Lower frame of an indoor serving robot, 3,000 a year; the floors are mopped. Datum: floor midway between the drive wheels, x forward, z up, mm.
- Level z 33: battery 164×150, its cover's M5 screws at (±44,±88); rocker pivots at (76,±143), each with M5 at x±7.5 and 5 mm dowels at y±8, each pushing up 800 N.
- Level z 85: posts M6 (±134,±186); brackets M4 (153,±32) and (±130,±210); board M3 at x −193 and −125, y 0 and ±95.
- Below z 82: rear casters (−174,±143), M5 on a 44 square.
- Moving past: tyres 150×45 from y ±168, axle z 75; rocker pads 62×58 at (174,±143), z 82 to 94.
- Rear panel, inner face x −232.5: M4 at y ±63, z 108 and 127; its switches reach x −208 within y ±50.
- Covers' inside: 490×456, corners R84, ends crowned.

Battery and pivots need a low level, the casters a high one. One 3 mm sheet of S235 does both: its floor steps up 52 mm to a shelf at each end. The steps also stiffen it. The pivots stand 34 mm from the front one, which works as a beam across the frame under their 800 N.

At 3,000 a year the sheet is cut by laser and bent on a brake, which needs no large press tool, then zinc plated against mop water. The dowel holes are reamed, because they set the direction of the wheels.

The floor is cut away beside each tyre from y = 163, 5 mm clear of it, but runs out to y = 196 ahead and behind. The front shelf has 72 × 66 windows, which leave the moving pads 5 and 4 mm at each side when level. A notch at the rear clears the switches, and two bent-up tabs take the panel.

The model, in FreeCAD:

```python
"""Chassis. A low floor for the battery and the swing arms' pivots, and a raised shelf over the casters at each end."""

import math
import FreeCAD as App
import Part
from FreeCAD import Vector

SHELL_WALL = 3
SIDES = (1, -1)  # left, right
CLEAR = {2: 2.4, 3: 3.4, 4: 4.5, 5: 5.5, 6: 6.6}  # clearance holes
CLINCH = {4: (5.4, 7.9, 2), 5: (6.4, 8.7, 2), 6: (8.7, 11, 4)}  # self-clinching nuts: hole, body, height
STANDOFF_D = 4.2
DOWEL_D = 5
DOWEL_PLAY = 0.07
BASE_X, BASE_Y, BASE_R, BASE_CROWN, BASE_TAPER = 251, 234, 90, 1100, 3  # half sizes at the lower rim
SKIRT_Z = 25
PANEL_X = -236
PANEL_EAR = 72
PANEL_T = 3.5
PLATE_T, FLOOR_Z, SHELF_Z, RISER_X, FLOOR_Y = 3, 33, 85, 110, 196
WHEEL_BAY_X, WHEEL_BAY_Y = 80, 163  # beyond it the floor runs on to the posts, and spreads the pivots' load along the risers
POSTS = [(x, y) for x in (134, -134) for y in (186, -186)]
ARM_Y = 143
PIVOT_X = 76
FORK_SCREW_X = 7.5
FORK_DOWEL_Y = 8
CASTER_X = 174
CASTER_HOLES = 44
CASTERS = [(way * CASTER_X, side * ARM_Y) for way in SIDES for side in SIDES]  # the front two on the rockers, the rear two on the chassis
CASTER_WINDOW = (72, 66, 8)  # in the front shelf, for each rocker's pad
BOX_SCREWS = [(i * 44, j * 88) for i in SIDES for j in SIDES]
RAIL_SCREW = (130, 210)
SCANNER_FOOT = [(153, y) for y in (32, -32)]
PANEL_SCREWS = [(y, z) for y in (63, -63) for z in (108, 127)]
BOARD_EDGE = 5
POWER_BOARD = (78, 200)
POWER_BOARD_X = -159


def sin(degrees):
    return math.sin(math.radians(degrees))


def cos(degrees):
    return math.cos(math.radians(degrees))


def tan(degrees):
    return math.tan(math.radians(degrees))


def base_y(z):
    return BASE_Y - (z - SKIRT_Z) * tan(BASE_TAPER)


def board_holes(size):
    """One in each corner; a long board has two more at its middle."""
    return [(i * (size[0] / 2 - BOARD_EDGE), j * (size[1] / 2 - BOARD_EDGE)) for i in SIDES for j in ((1, 0, -1) if size[1] > 150 else SIDES)]


def outline(points):
    """A face through (x, y) or (x, y, corner radius)."""
    spots = [Vector(p[0], p[1], 0) for p in points]
    corners = []
    for i, (point, spot) in enumerate(zip(points, spots)):
        radius = point[2] if len(point) > 2 else 0
        if not radius:
            corners.append((spot,))
            continue
        before = (spot - spots[i - 1]).normalize()
        after = (spots[(i + 1) % len(spots)] - spot).normalize()
        half = before.getAngle(after) / 2
        reach = radius * math.tan(half)
        middle = spot + (after - before).normalize() * (radius / math.cos(half) - radius)
        corners.append((spot - before * reach, middle, spot + after * reach))
    edges = []
    for i, corner in enumerate(corners):
        edges.append(Part.LineSegment(corners[i - 1][-1], corner[0]).toShape())
        if len(corner) == 3:
            edges.append(Part.Arc(*corner).toShape())
    return Part.Face(Part.Wire(edges))


def beside(points, distance):
    """The line that runs at a distance to the left of (x, y, radius) points; the radii stay concentric."""
    spots = [Vector(p[0], p[1], 0) for p in points]
    ways = [(b - a).normalize() for a, b in zip(spots, spots[1:])]
    moved = []
    for point, spot, before, after in zip(points, spots, [ways[0], *ways], [*ways, ways[-1]]):
        to = spot + Vector(-before.y - after.y, before.x + after.x, 0) * (distance / (1 + before.dot(after)))
        moved.append((to.x, to.y, point[2] - math.copysign(1, before.cross(after).z) * distance if len(point) > 2 and point[2] else 0))
    return moved


def strip(points, thickness):
    """The section of a sheet or wall that lies to the left of the line."""
    return outline([*points, *beside(points, thickness)[::-1]])


def upright(face, z0, z1):
    """A face in x and y, drawn upwards."""
    return face.translated(Vector(0, 0, z0)).extrude(Vector(0, 0, z1 - z0))


def across(face, y0, y1):
    """A face in x and z, drawn across the robot."""
    placed = face.rotated(Vector(0, 0, 0), Vector(1, 0, 0), 90)
    return placed.translated(Vector(0, y0, 0)).extrude(Vector(0, y1 - y0, 0))


def lengthwise(face, x0=-300, x1=300):
    """A face in y and z, drawn along the robot."""
    placed = face.rotated(Vector(0, 0, 0), Vector(1, 1, 1), 120)
    return placed.translated(Vector(x0, 0, 0)).extrude(Vector(x1 - x0, 0, 0))


def rounded(width, height, radius, centre=(0, 0)):
    x, y = centre
    return outline([(x + i * width / 2, y + j * height / 2, radius) for i, j in ((-1, -1), (1, -1), (1, 1), (-1, 1))])


def base_plan(z, inset=0.0):
    """The base's outline at height z: straight sides, crowned ends, round corners."""
    d = inset + BASE_Y - base_y(z)
    corner_y = BASE_Y - BASE_R
    swing = math.degrees(math.asin(corner_y / (BASE_CROWN - BASE_R)))
    corner_x = BASE_X - BASE_CROWN + (BASE_CROWN - BASE_R) * cos(swing)

    def arc(way, angle, side):
        return Vector(way * (corner_x + (BASE_R - d) * cos(angle)), side * (corner_y + (BASE_R - d) * sin(angle)), 0)

    edges = []
    for way in SIDES:
        edges.append(Part.Arc(arc(way, 90, way), arc(way, 45, way), arc(way, swing, way)).toShape())
        edges.append(Part.Arc(arc(way, swing, way), Vector(way * (BASE_X - d), 0, 0), arc(way, swing, -way)).toShape())
        edges.append(Part.Arc(arc(way, swing, -way), arc(way, 45, -way), arc(way, 90, -way)).toShape())
        edges.append(Part.LineSegment(arc(way, 90, -way), arc(-way, 90, -way)).toShape())
    return Part.Face(Part.Wire(edges))


def pierce(shape, holes, depth):
    """Holes (place, way into the sheet, diameter)."""
    return shape.cut([Part.makeCylinder(diameter / 2, depth, Vector(*place), way) for place, way, diameter in holes])


DOWN = Vector(0, 0, -1)
AHEAD = Vector(1, 0, 0)
CASTER_SCREWS = [(x + i * CASTER_HOLES / 2, y + j * CASTER_HOLES / 2) for x, y in CASTERS for i in SIDES for j in SIDES]
CASTER_NUTS = [(x, y) for x, y in CASTER_SCREWS if x < 0]
LOW_FORK_SCREWS = [(PIVOT_X + k * FORK_SCREW_X, side * ARM_Y) for side in SIDES for k in SIDES]
FORK_DOWELS = [(PIVOT_X, side * ARM_Y + k * FORK_DOWEL_Y) for side in SIDES for k in SIDES]  # they set the wheels' toe
RAIL_SCREWS = [(k * RAIL_SCREW[0], side * RAIL_SCREW[1]) for side in SIDES for k in SIDES]
POWER_SCREWS = [(POWER_BOARD_X + x, y) for x, y in board_holes(POWER_BOARD)]
TAB_X = PANEL_X + PANEL_T  # the rear face of the chassis' tabs

t, x, low, high = PLATE_T, RISER_X + PLATE_T, FLOOR_Z - PLATE_T, SHELF_Z - PLATE_T
chassis = across(strip([(-260, high), (-x, high, t), (-x, low, 2 * t), (x, low, 2 * t), (x, high, t), (260, high)], t), -240, 240)
chassis = chassis.common(upright(base_plan(SHELF_Z, SHELL_WALL + 1), 0, 100))
for side in SIDES:  # room for the wheels
    chassis = chassis.cut(lengthwise(outline([(side * y, z) for y, z in ((FLOOR_Y, 20), (FLOOR_Y, 46), (250, 72), (250, 20))])))
    chassis = chassis.cut(upright(rounded(2 * WHEEL_BAY_X, 100, 12, (0, side * (WHEEL_BAY_Y + 50))), low, FLOOR_Z))
chassis = chassis.cut(upright(rounded(120, 108, 6, (-263, 0)), 0, 100))
chassis = chassis.cut(Part.makeBox(TAB_X + 2 * t + 2 + 300, 2 * (PANEL_EAR + 4), 100, Vector(-300, -PANEL_EAR - 4, 0)))
for side in SIDES:
    chassis = chassis.cut(upright(rounded(*CASTER_WINDOW, (CASTER_X, side * ARM_Y)), high, SHELF_Z))
for side in SIDES:  # tabs for the rear panel
    chassis = chassis.fuse(across(strip([(TAB_X, 136), (TAB_X, high, 2 * t), (TAB_X + 2 * t + 3, high)], t), *sorted((side * 54, side * PANEL_EAR))))
chassis = chassis.removeSplitter()
chassis = pierce(chassis, [((*p, SHELF_Z), DOWN, d) for places, d in ((CASTER_NUTS, CLINCH[5][0]), (POSTS, CLEAR[6]), (SCANNER_FOOT + RAIL_SCREWS, CLINCH[4][0]), (POWER_SCREWS, STANDOFF_D)) for p in places], t)
chassis = pierce(chassis, [((*p, FLOOR_Z), DOWN, d) for places, d in ((LOW_FORK_SCREWS, CLEAR[5]), (BOX_SCREWS, CLINCH[5][0])) for p in places], t)
chassis = pierce(chassis, [((*p, FLOOR_Z), DOWN, DOWEL_D + DOWEL_PLAY) for p in FORK_DOWELS], t)
chassis = pierce(chassis, [((TAB_X, y, z), AHEAD, CLINCH[4][0]) for y, z in PANEL_SCREWS], t)

result = chassis.removeSplitter()
Part.show(result)
```
